Loose screws and debris 5 mm or more across must not fall from a vacuum chamber into a pump rotor that turns at 54,000 rpm, yet the pump still has to draw at least 90 l/s of nitrogen through whatever guards it. The guard lies in the pump's Ø70 inlet bore, on a ledge 9 mm below the flange face that surrounds a Ø66 throat, and is held down by a snap ring of 1.6 mm wire in a groove from 6.65 to 8.5 mm below that face. It works at 10⁻⁸ mbar, is baked at 100 °C and has to lift out for cleaning; 200 are needed a year.

Every web in front of the rotor costs pumping speed, so the guard should be as open as the debris limit allows. I laser-cut it flat from 0.5 mm stainless 304, which needs no tool and goes into vacuum bare.

The openings are hexagons 4.2 mm across flats, small enough to stop a 5 mm ball. Set 5 mm apart, they leave webs of the same 0.8 mm width all round, wider than the sheet is thick. There are 139 of them, each of 15.3 mm², so 139 × 15.3/3,421 = 62% of the throat is open. The loss of speed has to be tested.

The disc is 69.6 mm across. That gives 0.2 mm a side to drop in and lift out, and 1.8 mm of bearing on the ledge. All the openings stay within the throat, so the edge is a plain unbroken band. The 0.5 mm thickness fills the step between the ledge and the groove, so the snap ring lies on the sheet and lets it lift by 0.25 mm at most.

CAD program (build123d, mm):

```python
"""Inlet screen."""

from math import radians, sin
from build123d import *

INLET_BORE_R = 35
THROAT_R = 33
SCREEN_T, MESH_PITCH, MESH_WEB = 0.5, 5, 0.8
SCREEN_R = INLET_BORE_R - 0.2
MESH_CELLS = [(x, y) for j in range(-7, 8) for i in range(-7, 8)
              for x, y in [((i + j % 2 / 2) * MESH_PITCH, j * MESH_PITCH * sin(radians(60)))] if x * x + y * y < (THROAT_R - MESH_PITCH / 2) ** 2]

with BuildPart() as screen:
    with BuildSketch():
        Circle(SCREEN_R)
        with Locations(*MESH_CELLS):
            RegularPolygon((MESH_PITCH - MESH_WEB) / 2, 6, major_radius=False, rotation=30, mode=Mode.SUBTRACT)
    extrude(amount=SCREEN_T)

result = screen.part
```
